A bearing lies flush in the foot of a small fork, and would slide up out of its seat if nothing held it. This part does. Datum: the bearing's axis at mid-travel, z = 0 on the foot's top.

- Bearing: outer ring 22 mm; only what lies outside 19 mm may be touched.
- A 16 mm pulley hub turns on the same axis, from z = 0.5 up; flanges of 20.9 mm follow at z = 6.5.
- Four M4 screws at (±7, ±21) hold the fork to the arm. Fork and bearing slide 2 mm each way along x under them.
- Foot 52 mm wide; the fork's rear wall is at x = -19.
- In the arm, the foot lies in a pocket 52.2 mm wide with its front wall at x = 19. The pocket's rim stands 4 mm above the foot's top.
- It must go in and out from the +x side with the shaft in place.
- Light axial load only. 300 a year.

The shaft stays in while this part comes and goes, so it has to be a U, open toward the rear wall. It is laser-cut from 1.5 mm DC01 and zinc-plated, and lies under the four screws that are there already.

The gap is 19 mm wide. It covers 1.5 mm of the outer ring on each side, and clears the hub by the same amount. The screws stand still while the fork slides, so the gap's closed end lies 11.5 mm from the axis: at full travel the hub still has 1.5 mm there.

Plain 4.5 mm holes are enough, as only the fork needs slots. The plate is 51 mm wide, just inside the foot, and ends 7 mm short of the rear wall, which leaves that travel free. In the arm, the pocket's front wall stands 2 mm ahead of the plate. So with the screws out, the fork is first lifted from its pocket; then the plate slides off forward and the bearing can be drawn.

The model, in OpenSCAD:

```openscad
// Idler keeper. Lies under the fork's four screws, and holds the lower bearing's outer ring down on its shoulder.

$fn = 96;

CLEAR = 4.5;  // M4
SHEET = 1.5;
TRAVEL = 4;
IDLER_ENDS = [-28, 15];
IDLER_SHOULDER = [19, 1];
IDLER_SCREWS = [for (x = [-7, 7], y = [-21, 21]) [x, y]];
KEEPER_ENDS = [-12, 17];
KEEPER_W = 51;

module pad(x0, x1, y0, y1, corner) {
    translate([x0 + corner, y0 + corner])
        offset(r = corner)
            square([x1 - x0 - 2 * corner, y1 - y0 - 2 * corner]);
}

gap = IDLER_SHOULDER[0] / 2;

linear_extrude(SHEET)
    difference() {
        pad(KEEPER_ENDS[0], KEEPER_ENDS[1], -KEEPER_W / 2, KEEPER_W / 2, 3);
        pad(IDLER_ENDS[0], gap + TRAVEL / 2, -gap, gap, 6);
        for (p = IDLER_SCREWS)
            translate(p) circle(d = CLEAR);
    }
```
